- Job: let the operator see into a spinning wash chamber, close its mouth, and hold an inflatable seal on the back of the door.
- Datum: the door's rear face, on the chamber's axis.
- Door: has a 177 mm view opening and six clearance holes for M4 on a 252 mm circle, with screws entering from outside.
- Seal: a tyre of 300 mm inside diameter and 16 mm axial length, lying against the door. At 2 bar it pushes away from the door with about 700 N.
- Chamber bore: 320 mm. The door swings on a pin 165 mm to the left of the axis and 7.5 mm ahead of the datum, and nothing may touch the bore.
- Deionised water, and nitrogen up to 70 °C.
- Quantity: 40 a year.

Clear PVC plate stands deionised water, machines well and can be polished back to clarity. Its softening point is only a little above 70 °C, so a hot creep test is needed.

One disc does all three jobs. Its 300 mm body carries the seal over 16 mm. Behind that, a lip 4 mm thick and 314 mm across keeps the seal on. The 700 N spread over the 942 mm root, acting about 5 mm out, bends the lip with only 1.4 MPa.

The diameter is limited by the swing. The lip's far corner moves on a radius of 323 mm about the pin, and so passes the bore with about 2 mm to spare.

The total thickness is 20 mm. That allows six blind M4 threads 12 mm deep, with no hole through to the wet side. Each carries about 115 N.

CAD program (build123d, mm):

```python
"""Window."""

from math import cos, radians, sin
from build123d import *

WINDOW_D = 314
WINDOW_T = 20
WINDOW_SEAT = 300
WINDOW_LIP = 4
WINDOW_PCD = 252
WINDOW_TAP = 12
PITCH = {3: 0.5, 4: 0.7, 5: 0.8, 6: 1, 8: 1.25, 10: 1.5, 12: 1.75}
CORE = {3: 2.5, 4: 3.3, 5: 4.2, 6: 5, 8: 6.8, 10: 8.5, 12: 10.2}
PX = (1, 0, 0)
NX = (-1, 0, 0)
PY = (0, 1, 0)
NY = (0, -1, 0)
PZ = (0, 0, 1)
CUT = Mode.SUBTRACT


def at(x, y, z=0, way=PZ):
    """A place whose z points along way; on an upright face its y points up."""
    return Location(Plane((x, y, z), x_dir={PX: PY, NX: NY, PY: NX}.get(way, PX), z_dir=way))


def spots(points, z=0, way=PZ):
    return [at(x, y, z, way) for x, y in points]


def circle_of(pcd, count, start=0):
    return [(pcd / 2 * cos(radians(start + 360 * k / count)), pcd / 2 * sin(radians(start + 360 * k / count))) for k in range(count)]


WINDOW_HOLES = circle_of(WINDOW_PCD, 6)


def turned(*profile, mode=Mode.ADD):
    """A profile of (diameter, z), revolved about z."""
    with BuildSketch(Plane.XZ) as half:
        Polygon(*[(d / 2, z) for d, z in profile], align=None)
    revolve(half.sketch, Axis.Z, mode=mode)


def drill(places, d, depth):
    with Locations(*places):
        Cylinder(d / 2, depth, align=(Align.CENTER, Align.CENTER, Align.MAX), mode=CUT)


def tap(places, m, depth):
    """Blind tapped holes."""
    drill(places, m, depth)
    drill(places, CORE[m], depth + 1.5 * PITCH[m])


with BuildPart() as part:
    lip = WINDOW_LIP - WINDOW_T  # the lip keeps the seal on
    turned((0, 0), (WINDOW_SEAT - 2, 0), (WINDOW_SEAT, -1), (WINDOW_SEAT, lip), (WINDOW_D, lip), (WINDOW_D, 1 - WINDOW_T), (WINDOW_D - 2, -WINDOW_T), (0, -WINDOW_T))
    tap(spots(WINDOW_HOLES), 4, WINDOW_TAP)

result = part.part
```
